Wanted: 5,000 a year of the lid that closes the housing of a 5.8 GHz aerial on a racing drone, where it is the first thing to hit the ground when the craft flips. The lower half is 17 mm across at the seam and has a centring tongue there, 15.6 mm outside, 14.4 mm inside and 0.8 mm high; the aerial's element, 13 mm in diameter, reaches 6 mm above the seam and must not be touched. Radio waves have to pass, and the lid won't be opened again.

Since the lid is never opened, I glue it and save any clips or screws. It is moulded in polycarbonate, which lets the signal through and stands repeated blows.

The lid is 8 mm high with a 1.3 mm wall, so 0.7 mm of air remains above the element and about as much round it. A recess 15.8 mm across and 0.8 mm deep inside the rim takes the tongue with a 0.1 mm bond line, and leaves a 0.6 mm lip outside it, flush with the lower half.

The upper edge is rounded to 2.2 mm outside and 0.9 mm inside. That keeps the wall even round the bend and spreads a blow where the lid lands. One degree of draft lets it leave a plain two-part mould.

The part in FreeCAD (millimetres):

```python
"""Antenna cap."""

from math import radians, tan
import FreeCAD as App
import Part
from FreeCAD import Vector

RADOME_D = 17
RADOME_HIGH = 8
RADOME_R = 2.2
RADOME_DRAFT = tan(radians(1))
RADOME_WALL = 1.3
TONGUE = (0.6, 0.8)
BOND_LINE = 0.1


def radome_corner(height):
    """The outer and the inner corner of a drafted half of the radome."""
    outer = RADOME_D / 2 - height * RADOME_DRAFT
    return (outer, height), (outer - RADOME_WALL, height - RADOME_WALL)


def round_corner(shape, corner, radius):
    """Fillet the circular edge that runs through a corner of the profile."""
    point = Vector(corner[0], 0, corner[1])
    edges = [
        e for e in shape.Edges
        if len(e.Vertexes) == 1 and e.Vertexes[0].Point.distanceToPoint(point) < 1e-4
    ]
    return shape.makeFillet(radius, edges)


rim, (outer, inner) = RADOME_D / 2, radome_corner(RADOME_HIGH)
step = rim - RADOME_WALL + TONGUE[0] + BOND_LINE
profile = Part.makePolygon([
    Vector(x, 0, z) for x, z in [
        (rim, 0), outer, (0, outer[1]), (0, inner[1]), inner,
        (rim - RADOME_WALL, TONGUE[1]), (step, TONGUE[1]), (step, 0), (rim, 0),
    ]
])
cap = Part.Face(profile).revolve(Vector(0, 0, 0), Vector(0, 0, 1), 360)
cap = round_corner(cap, outer, RADOME_R)
cap = round_corner(cap, inner, RADOME_R - RADOME_WALL)

result = cap
Part.show(result)
```
